Hot oil climbs an upright riser and must be shared among 34 radiator panels that hang below this part. Lengths run from the riser's axis.

- Riser: pipe 88.9 × 5 mm, meeting this part at a right angle, axis to axis.
- Panels: first at 78 mm, then every 45 mm, last at 1,563 mm. Each mouth is 20 mm wide inside, fits a diameter of 88.9 mm from below and reaches up to 15 mm below the axis.
- Vent socket on top at 1,540.5 mm: spigot 24.8 mm in diameter, 4.5 mm long.
- End cover: disc 78.5 mm in diameter and 3 mm thick, welded into the bore at the far end, 3 mm deep.
- Two lifting points on top, at 370.5 and 1,180.5 mm, each pulling up with 11.1 kN over a foot of 150 × 10 mm.
- At the riser: 5.1 kN pull and 0.7 kNm bending.
- Air must leave every panel during filling.
- Oil to 105 °C, tested at 2 bar.

Yearly need: 1,000.

Oil that moves without a pump needs ports that are large together; how evenly the panels share it must be tested. Pipe of 88.9 × 5 has a bore area of 4,890 mm². Each panel gets one slot that opens about 580 mm², and 34 of them make four times the bore.

The slot runs across the pipe's underside, 10 wide and 18 deep. It leaves 5 mm to each side within the mouth, and its ends reach up to 26.5 mm below the axis, so little air stays in the panel's shoulders. One slot size at one pitch suits gang milling.

The riser's end is sawn at 45°, which makes a plain mitred elbow of equal pipes. At a slotted section 0.7 kNm gives about 63 MPa and the pull of 5.1 kN about 12 more, together 75 MPa before the peak at the corners; these have R3, and the pipe is S355. The 5 mm wall also spreads the lifting load. The far end runs 25 mm past the last panel, and one drilled hole of 25 in the crown takes the vent.

The part in CadQuery (millimetres):

```python
"""Top header.

The pipe's axis is y, and +z is up. The riser's axis is at y = 12, so each y is 12 more than the brief's length.
y = 0 is the first of two short panels, which hang on another pipe; the 34 tall ones hang on this one.
"""

from itertools import pairwise
import cadquery as cq

PITCH = 45
SHORT_PANELS, TALL_PANELS = 2, 34
PIPE_D, PIPE_WALL = 88.9, 5  # heavy wall, since the filled bank hangs on them
OVERHANG = 25
RISER_Y = 12  # set forward, to leave the torch 22 before the first tall mouth
PORT_W, PORT_DEPTH, PORT_R = 10, 18, 3
SOCKET_HOLE = 25
PANELS = SHORT_PANELS + TALL_PANELS
PIPE_R = PIPE_D / 2
BORE_R = PIPE_R - PIPE_WALL
PANEL_Y = [i * PITCH for i in range(PANELS)]
TALL_Y = PANEL_Y[SHORT_PANELS:]
PIPE_END = PANEL_Y[-1] + OVERHANG
PLUG_Y = PANEL_Y[-1] - PITCH / 2
TOP_HOLES = [(SOCKET_HOLE, PLUG_Y, 0)]  # diameter, place along the pipe, angle round it


def radial(y, angle):
    """Plane on the pipe's axis that faces outward, at an angle from +z."""
    return cq.Plane(cq.Location((0, y, 0), (0, 1, 0), angle))


def ported_pipe(start, end, slots, holes):
    """Pipe along y, with slots underneath and radial holes. It is one length; its faces run from slot to slot."""
    pipe = cq.Workplane()
    for near, far in pairwise([start, *slots, end]):
        length = (
            cq.Workplane("XZ", origin=(0, far, 0))
            .circle(PIPE_R)
            .circle(BORE_R)
            .extrude(far - near)
        )
        pipe = pipe.union(length, clean=False)

    port = cq.Sketch().rect(PORT_W, 2 * PORT_DEPTH).vertices().fillet(PORT_R)
    for reach in (PIPE_R, -PIPE_R):
        ports = (
            cq.Workplane("YZ")
            .pushPoints([(y, -PIPE_R) for y in slots])
            .placeSketch(port)
            .extrude(reach)
        )
        pipe = pipe.cut(ports, clean=False)

    for diameter, y, angle in holes:
        hole = cq.Workplane(radial(y, angle)).circle(diameter / 2).extrude(PIPE_D)
        pipe = pipe.cut(hole, clean=False)
    return pipe


pipe = ported_pipe(RISER_Y - PIPE_D, PIPE_END, TALL_Y, TOP_HOLES)

waste = (
    cq.Workplane(cq.Plane((0, RISER_Y, 0), (1, 0, 0), (0, 1, 1)))
    .rect(4 * PIPE_D, 4 * PIPE_D)
    .extrude(-2 * PIPE_D)
)
result = pipe.cut(waste, clean=False)  # mitred to the riser
```
